This ring fixes the steering bearing of a cart's wheel module to the frame. Datum: the bearing axis, and the closing plate's top face at z = 0; 0° is outboard.

- Bearing: outer race 146 × 13, to be clamped endwise by the plate.
- Plate, edge at R90: M4 screws at R83, at 30, 150, 210 and 330°; 4 mm dowels at R83, at 0 and 180°.
- Frame underside at z = 24: M5 bolts from below at (±58, ±59).
- A cable housing stands on top, on M3 screws at (±35, 68) or (±35, -68), depending on the module.
- A lug turns inside at R68, z = 13 to 21. It meets two 4 mm stop pins at 143 and 187°, z = 17, with 15 N m. An M5 × 0.5 sensor looks in at 165°, same height.
- Load from the wheel: 385 N up, and up to 310 N level when it slides, 182 mm below the bearing.
- Indoors, some grit. 80 a year.

Eighty rings a year don't pay for a casting die, and nearly every face is round, so the ring is turned from 6061-T6 bar in two set-ups and drilled in a jig.

The seat is 146.04 mm, a sliding fit. It is 12.85 mm deep, so the 13 mm race stands out by 0.15 mm and the plate clamps it against a lip. The lip's bore is 141 mm, which leaves the lug 2.5 mm.

The outside is 180 mm, flush with the plate. That puts 17 mm of wall beside the seat, and the 5.5 mm bolt holes keep 7 mm of metal toward the bearing. The level force acts 200 mm below the frame's underside, where the bolts hold. It makes 310 × 0.2 = 62 N m there, or about 260 N on each of two bolts 118 mm from the other pair.

Holes for dowels and stop pins are 3.98 mm, for a press fit. All four M3 threads are cut, so one ring serves every module.

The model, in CadQuery:

```python
"""Swivel ring."""

import math
import cadquery as cq

WIDTH, LENGTH = 590, 1090
RAIL = 30
OUTER_X = (WIDTH - RAIL) / 2
INNER_X = 164
END_Y = (LENGTH - RAIL) / 2
CLEAR = {3: 3.4, 4: 4.5, 5: 5.5, 6: 6.6, 8: 9}
PITCH = {3: 0.5, 4: 0.7, 5: 0.8, 6: 1, 8: 1.25}
LEAD = 0.5  # lead-in chamfer
TRACK_X, WHEEL_PITCH = (OUTER_X + INNER_X) / 2, 314
RING_D, RING_H, RING_BORE = 180, 24, 141
RING_BOLTS = [(x * (OUTER_X - TRACK_X), y * (END_Y - 1.5 * WHEEL_PITCH)) for x in (1, -1) for y in (1, -1)]
RING_SCREW_R, RING_SCREW_ANGLES, RING_TAP = 83, (30, 150, 210, 330), 10
DOWEL_HOLE = 3.98
HOME_ANGLE = 165
RADIAL_Z = 17
STOP_SPREAD = 22
STOP_ANGLES = (HOME_ANGLE - STOP_SPREAD, HOME_ANGLE + STOP_SPREAD)
HOME_D = 5
SLEW, SLEW_PLAY = (120, 146, 13), 0.04  # four-point bearing: bore, outside, width; both rings are a sliding fit
NIP = 0.15  # each race stands this much out of its seat, so that the plate over it clamps it
SLEW_SEAT_R = (SLEW[1] + SLEW_PLAY) / 2
DRUM_TAP = 7.5
HOUSING_LEG = (35, 68)


def polar(r, angle):
    return r * math.cos(math.radians(angle)), r * math.sin(math.radians(angle))


def pilot_depth(d, depth):
    return depth + 3 * PITCH[d]


def tapped(body, points, d, depth):
    """Blind tapped holes down from the current workplane."""
    return (
        body.pushPoints(points).hole(d, depth)
        .pushPoints(points).hole(d - PITCH[d], pilot_depth(d, depth))
    )


RING_SCREWS = [polar(RING_SCREW_R, a) for a in RING_SCREW_ANGLES]
RING_DOWELS = [(RING_SCREW_R, 0), (-RING_SCREW_R, 0)]
HOUSING_LEGS = [(s * HOUSING_LEG[0], HOUSING_LEG[1]) for s in (1, -1)]
HOUSING_HOLES = [(x, s * y) for x, y in HOUSING_LEGS for s in (1, -1)]  # the housing uses the pair at +y or the pair at -y, depending on the module

seat, bore, r = SLEW_SEAT_R, RING_BORE / 2, RING_D / 2
profile = [
    (seat + LEAD, NIP),
    (r - LEAD, NIP),
    (r, NIP + LEAD),
    (r, RING_H - LEAD),
    (r - LEAD, RING_H),
    (bore + LEAD, RING_H),
    (bore, RING_H - LEAD),
    (bore, SLEW[2]),
    (seat, SLEW[2]),
    (seat, NIP + LEAD),
]
top = cq.Workplane("XY", origin=(0, 0, RING_H))
underside = cq.Workplane(cq.Plane(origin=(0, 0, NIP), xDir=(1, 0, 0), normal=(0, 0, -1)))

ring = (
    cq.Workplane("XZ")
    .polyline(profile).close()
    .revolve(360, (0, 0), (0, 1))
    .copyWorkplane(top)
    .pushPoints(RING_BOLTS).hole(CLEAR[5])
    .pushPoints(RING_DOWELS).hole(DOWEL_HOLE)
)
ring = tapped(ring, HOUSING_HOLES, 3, DRUM_TAP)
ring = tapped(ring.copyWorkplane(underside), RING_SCREWS, 4, RING_TAP)

for angle, d in (*[(a, DOWEL_HOLE) for a in STOP_ANGLES], (HOME_ANGLE, HOME_D)):
    radial = cq.Plane(origin=(*polar(r, angle), RADIAL_Z), xDir=(0, 0, 1), normal=(*polar(1, angle), 0))
    ring = ring.cut(cq.Workplane(radial).circle(d / 2).extrude(-(r - bore + 1)))

result = ring
```
